A distributor splits the refrigerant for an evaporator with two circuits, one above the other. One of these tubes leads to each circuit.

- Start: a distributor socket, 4.1 mm bore and 7 mm deep, that opens horizontally to the rear.
- Finish: an elbow socket of the same bore and depth. Its bottom lies 32 mm to the rear of the first socket's bottom, and 86.6 mm above it for one circuit or 86.6 mm below it for the other. It opens toward the distributor's level.
- Both circuits must get the same flow, about 61 kg/h of R22 each. A drop of about half a bar in each tube is wanted to steady the split.
- Pressure: up to 26 bar. Joints are torch-brazed.
- Two in each unit, 800 a year.

Equal flow asks for equal tubes, and the two finishing points mirror each other about the distributor. A flat L therefore serves both circuits: turned half round, the tube that rises becomes the one that drops. Both have the same length, about 113 mm, and the same single bend.

It is soft copper tube, 4 mm outside with a 0.6 mm wall, which bends easily and brazes into the sockets. The 2.8 mm bore is chosen for the half bar; that drop is an estimate and has to be tested. Strength doesn't set the wall, as 26 bar gives only 2.6 x 4 / (2 x 0.6) = 9 MPa.

The bend has a radius of 12 mm, three times the tube's diameter. It leaves 20 mm straight at the distributor, 7 mm of it in the socket and 13 mm clear of the brazed joint.

CAD program (CadQuery, mm):

```python
"""Feeder. Both are of one length, and each drops about half a bar.

The origin is the bottom of the distributor's socket; z points to the rear, and x up for the upper circuit or down for the lower.
"""

import cadquery as cq

TUBE_PITCH = 25.4
TUBES = 8
CIRCUIT = TUBES * TUBE_PITCH  # each coil is two circuits, one above the other
FITTING_REACH = 12
FEEDER_D, FEEDER_WALL, FEEDER_BEND, FEEDER_REACH, FEEDER_SPACING = 4, 0.6, 12, 32, 6

route = (
    cq.Workplane("XZ")
    .moveTo(0, 0)
    .lineTo(0, FEEDER_REACH - FEEDER_BEND)
    .tangentArcPoint((FEEDER_BEND, FEEDER_REACH), relative=False)
    .lineTo((CIRCUIT - FEEDER_SPACING) / 2 - FITTING_REACH, FEEDER_REACH)
)

result = (
    cq.Workplane("XY")
    .circle(FEEDER_D / 2)
    .circle(FEEDER_D / 2 - FEEDER_WALL)
    .sweep(route)
)
```
